Cover the rear end of a chain tunnel so that fingers and twigs stay out; it comes off for chain service. Datum is the rear axle's centre, heights above it.

The tunnel's walls are 65 apart. Two cross pieces 20 wide with M6 threads, 70 and 130 ahead, have their tops at 66. A fixed roof starts 147 ahead. The chains run round the axle at a radius of 54.5. The chassis' rear wall stands 103 behind, and has a notch down to 45. When the load deck tips, its actuator swings down over the tunnel: its underside is then at 69 when 8 behind the axle, and falls evenly to 55 when 98 behind. Wet grass, no loads beyond a hand. 150 a year.

A flat lid would fail at the back: its top would be at 67, where the lowered actuator comes down to 55. So the guard is flat over the cross pieces and folds down by 12° from 8 mm behind the axle.

The folded part is 101 long and passes the chain with 11 mm to spare. Its full width ends about 2 mm from the rear wall. From there a tongue 28 wide runs on over the wall's notch, whose floor is flat for 30; it lies 0.4 mm above that floor, and the first touch sets it down. Nothing thicker than 3 mm gets in past this end. At the fold the actuator still clears the guard by about 2 mm, and over the notch by 7.

It is 1 mm galvanised sheet, laser cut and bent once. The zinc coat is already on it, so it needs no painting. It is 63 wide, 1 mm free on each side, and has two 6.6 mm holes for the M6 screws.

The tongue is there because a free end is too weak for a hand. Folded by 27°, to end below the notch and 5 mm from the wall, the guard would overhang the rear cross piece by 158 mm, and its section modulus is only 63 x 1² / 6 = 10.5 mm³: 50 N on its end would give 750 MPa, where such sheet yields near 250, and less than 20 N would lay it on the chain. Resting on the wall, it spans 165 mm from the cross piece's edge: 50 N midway gives at most 50 x 165 / 4 / 10.5 = 196 MPa and takes about 4 of the 11 mm to the chain. The tongue is not fastened, so the guard still comes off with its two screws.

The model, in CadQuery:

```python
"""Rear chain guard. y runs forward from the rear axle's centre; z = 0 is the underside of the flat part, 66 above that centre."""

import math
import cadquery as cq

CLEAR = {3: 3.4, 4: 4.5, 5: 5.5, 6: 6.6, 8: 9, 10: 11, 12: 13}  # clearance holes
SPINE_X = 32.5
ROOF_Y = 147
WEB_Y = 545
GUARD_TIES = (70, 130, WEB_Y + 10, 745)
GUARD_T = 1
REAR_GUARD = (-8, ROOF_Y - 1)
GUARD_FOLD = 12
GUARD_NOSE = 95
GUARD_TONGUE = (28, 6)  # width and length; it rests in the rear wall's notch


def guard_plate(span):
    return (
        cq.Workplane("XY")
        .moveTo(0, (span[0] + span[1]) / 2)
        .rect(2 * (SPINE_X - 1), span[1] - span[0])
        .pushPoints([(0, y) for y in GUARD_TIES if span[0] < y < span[1]])
        .circle(CLEAR[6] / 2)
        .extrude(GUARD_T)
    )


x, rear = SPINE_X - 1, REAR_GUARD[0]
half, tip = GUARD_TONGUE[0] / 2, GUARD_NOSE + GUARD_TONGUE[1]

# the bend folds down about a line GUARD_T below the plate's underside
bend = (
    cq.Workplane("XZ", origin=(0, rear, 0))
    .center(0, GUARD_T / 2)
    .rect(2 * x, GUARD_T)
    .revolve(GUARD_FOLD, (0, -1.5 * GUARD_T), (1, -1.5 * GUARD_T))
)

# the leg's underside, y out along the leg
sin, cos = math.sin(math.radians(GUARD_FOLD)), math.cos(math.radians(GUARD_FOLD))
leg_plane = cq.Plane(
    origin=(0, rear - GUARD_T * sin, GUARD_T * (cos - 1)),
    xDir=(-1, 0, 0),
    normal=(0, -sin, cos),
)
leg = (
    cq.Workplane(leg_plane)
    .moveTo(-x, 0)
    .lineTo(x, 0)
    .lineTo(x, GUARD_NOSE - 4)
    .tangentArcPoint((x - 4, GUARD_NOSE), relative=False)
    .lineTo(half + 2, GUARD_NOSE)
    .tangentArcPoint((half, GUARD_NOSE + 2), relative=False)
    .lineTo(half, tip - 3)
    .tangentArcPoint((half - 3, tip), relative=False)
    .lineTo(3 - half, tip)
    .tangentArcPoint((-half, tip - 3), relative=False)
    .lineTo(-half, GUARD_NOSE + 2)
    .tangentArcPoint((-half - 2, GUARD_NOSE), relative=False)
    .lineTo(4 - x, GUARD_NOSE)
    .tangentArcPoint((-x, GUARD_NOSE - 4), relative=False)
    .close()
    .extrude(GUARD_T)
)

result = guard_plate(REAR_GUARD).union(bend).union(leg)
```
